A benchtop pH meter needs a housing that carries its display above the case deck, tilted back 14 degrees with at least 100 x 45 mm in view; 6,000 a year, under salty spills and 70% ethanol. From O, midway between the face's front corners, the display's centre lies 37 mm up the face: a 125 x 59 x 1 mm window, then glass and backlight, 127 x 61 mm and 5.8 mm thick together, on a board with 2.5 mm holes 45 mm to each side and 34.5 mm up and down. The level deck opening is 155 mm wide in front and 152 behind, from 10 mm ahead of O to 80 behind; its lip, 10 mm below O, must squeeze a 3 mm foam gasket to 2, upright bosses for 2.9 mm screws end 12 mm below O, 85 mm to each side and 12 and 46 mm behind, and a socket panel 83 mm behind rises to 7.8 mm below O.

The display is tilted, but its seal is level and the deck's screws are upright. The pod is moulded in ABS and pulled square to its own face, so the display's bosses and the two ribs beside the glass release straight. Walls are 2.5 mm with 1.5 degrees of draft.

- The window's recess is 1 mm deep and leaves a 3.2 mm ledge for adhesive round a 119 x 53 mm opening.
- The board's bosses are 6.2 mm high. Glass and backlight take 5.8, so the glass stays 0.4 mm clear of the front wall.
- A level flange reaches 3.5 mm beyond the deck opening in front and at the sides, under the gasket. Its ears stop against the deck's bosses, 2 mm below the lip, and that sets the squeeze.
- The ears' holes follow the pull, 14 degrees off the screws. Over 2.5 mm that shifts them by 0.6, so they are 4 mm across. Centred on the screws at the flange's underside, they would have their rear edge 1.38 mm from the screw's axis at its top, and foul the 2.9 mm thread by 0.07. So they sit 0.3 mm further back, which leaves the thread 0.25 mm at the underside and 0.23 at the top.
- The rim steps up 8 mm at the rear to clear the socket panel. A step of 7 mm would leave 0.3 mm above the panel, too little for a seal, and a spill down the pod's back could creep in. So the rim stands 1.3 mm above it, and squeezes a 2 mm foam strip on the panel's top to that height. The strip, 2 mm wide, is asked of the case's designer. It must follow the panel round both corners, forward against the step, or the rim leaves 1.3 mm open at each side. Below the strip, an upright gap of 0.3 mm stays between each step and the panel's end, and there a little of a spill can still creep in.

The model, in CadQuery:

```python
"""Display pod, drawn from O with y up the face and z square to it.

The opening, screws, flange end and rim heights are level sizes of the case,
from a point 4 mm ahead of O and 37.5 mm below it; POD relates the two.
"""

from math import cos, hypot, radians, sqrt, tan
import cadquery as cq

WALL, DRAFT = 2.5, 1.5
REAR_Y = 82
CLEAR_D = 3.3
SMALL_BOSS_D = 5
SMALL_PILOT_D = 1.8
BAY_HALF_W = 75
BAY_Z = 31  # the rear rim, 1.3 above the socket panel: room for a squeezed foam strip
POD_TILT = 14
POD = cq.Location((0, 4, 37.5), (1, 0, 0), POD_TILT)  # the pod's face, from between its front corners
POD_FRONT_X, POD_REAR_X, POD_LEN, POD_BOW, POD_RIM_Z = 77, 74.5, 79, 10, 23
POD_SCREWS = [(side * 85, y) for side in (-1, 1) for y in (16, 50)]
GASKET_W = 3.5
FLANGE_Y = 78.5
WINDOW, WINDOW_R, WINDOW_T, WINDOW_LAP, LCD_Y = (125, 59), 1.5, 1, 3, 37
LCD, LCD_T, LIGHT_T, LCD_GAP = (127, 61), 2.8, 3, 0.4
DISPLAY_Z = -WALL - LCD_GAP - LCD_T - LIGHT_T
DISPLAY_HOLES = [(x, y) for x in (-45, 45) for y in (-34.5, 34.5)]


def slope(angle):
    return tan(radians(angle))


def left(point):
    return (-point[0], point[1])


def post(x, y, z0, z1, d, draft=0.5):
    """A boss or hole square to the face, d across at z0, that narrows toward z1."""
    height = abs(z1 - z0)
    return cq.Workplane(
        obj=cq.Solid.makeCone(
            d / 2, d / 2 - height * slope(draft), height, cq.Vector(x, y, z0), cq.Vector(0, 0, z1 - z0)
        )
    )


def bowed_plan(front, rear, bow_y, z=0):
    """A four-sided outline with a bowed front."""
    return (
        cq.Workplane("XY", origin=(0, 0, z))
        .moveTo(*left(front))
        .threePointArc((0, bow_y), front)
        .lineTo(*rear)
        .lineTo(*left(rear))
        .close()
    )


def opening_plan(grow):
    y = POD.toTuple()[0][1] - 0.5
    front, rear = (POD_FRONT_X + 0.9, y), (BAY_HALF_W + 1.1, REAR_Y + 2)
    return bowed_plan(front, rear, y - POD_BOW * cos(radians(POD_TILT))).offset2D(grow)


def pod_core(d):
    """The corners of the pod's outline, moved in by d: front and rear."""
    bow_r = (POD_FRONT_X**2 + POD_BOW**2) / (2 * POD_BOW)
    bow_y = bow_r - POD_BOW
    lean = (POD_FRONT_X - POD_REAR_X) / POD_LEN
    side_x = POD_FRONT_X - d * hypot(1, lean)  # the side's x at y = 0
    # where the side meets the bow
    a, b = 1 + lean**2, side_x * lean + bow_y
    c = side_x**2 + bow_y**2 - (bow_r - d) ** 2
    front_y, rear_y = (b - sqrt(b**2 - a * c)) / a, POD_LEN - d
    return (side_x - lean * front_y, front_y), (side_x - lean * rear_y, rear_y)


def pod_body(inset=0):
    corner_r = 1 if inset else 1.5
    d = inset + corner_r
    front, rear = pod_core(d)
    core = bowed_plan(front, rear, d - POD_BOW, -inset).val()
    top = core.offset2D(corner_r, "arc")[0]
    bottom = core.offset2D(corner_r + 40 * slope(DRAFT), "arc")[0].translate(cq.Vector(0, 0, -40))
    return cq.Workplane(obj=cq.Solid.makeLoft([top, bottom]))


def under_pod():
    """What lies below the pod's rim, which steps up over the socket bay."""
    p = (
        cq.Workplane("YZ")
        .polyline([(-90, -60), (160, -60), (160, BAY_Z), (FLANGE_Y, BAY_Z), (FLANGE_Y, POD_RIM_Z), (-90, POD_RIM_Z)])
        .close()
        .extrude(150, both=True)
    )
    return cq.Workplane(obj=p.val().moved(POD.inverse))


rim = POD.inverse * cq.Location((0, 0, POD_RIM_Z))
rise = WALL / cos(radians(POD_TILT))


def on_rim(plan):
    """An outline laid on the level rim and extruded square to the pod's face."""
    face = cq.Face.makeFromWires(plan.val()).moved(rim)
    return cq.Workplane(obj=cq.Solid.extrudeLinear(face, cq.Vector(0, 0, rise)))


# flange and ears
flange = on_rim(opening_plan(GASKET_W))
for x, y in POD_SCREWS[:2]:
    flange = flange.union(on_rim(cq.Workplane("XY", origin=(0, y, 0)).slot2D(-2 * x + 11, 11)))
for x, y in POD_SCREWS:
    # set back, since the holes lean forward on their way up
    flange = flange.cut(on_rim(cq.Workplane("XY", origin=(x, y + 0.3, 0)).circle(CLEAR_D / 2 + 0.35)))

p = (
    pod_body()
    .edges(">Z")
    .fillet(0.5)
    .union(flange)
    .cut(pod_body(WALL))
    .cut(under_pod())
)

# ribs that place the LCD
ribs = (
    cq.Workplane("XY", origin=(0, LCD_Y, -WALL))
    .rarray(LCD[0] + 2.7, 1, 2, 1)
    .rect(1.5, 40)
    .extrude(DISPLAY_Z + WALL + 1, taper=1)
)
p = p.union(ribs)

for x, y in DISPLAY_HOLES:
    p = p.union(post(x, LCD_Y + y, -WALL, DISPLAY_Z, SMALL_BOSS_D))
    p = p.cut(post(x, LCD_Y + y, DISPLAY_Z, -WALL, SMALL_PILOT_D))

for grow, depth in ((0.2, WINDOW_T), (-WINDOW_LAP, WALL)):  # the window's recess and opening
    p = p.cut(
        cq.Workplane("XY", origin=(0, LCD_Y, 0))
        .rect(WINDOW[0] + 2 * grow, WINDOW[1] + 2 * grow)
        .extrude(-depth)
        .edges("|Z")
        .fillet(WINDOW_R)
    )

result = p
```
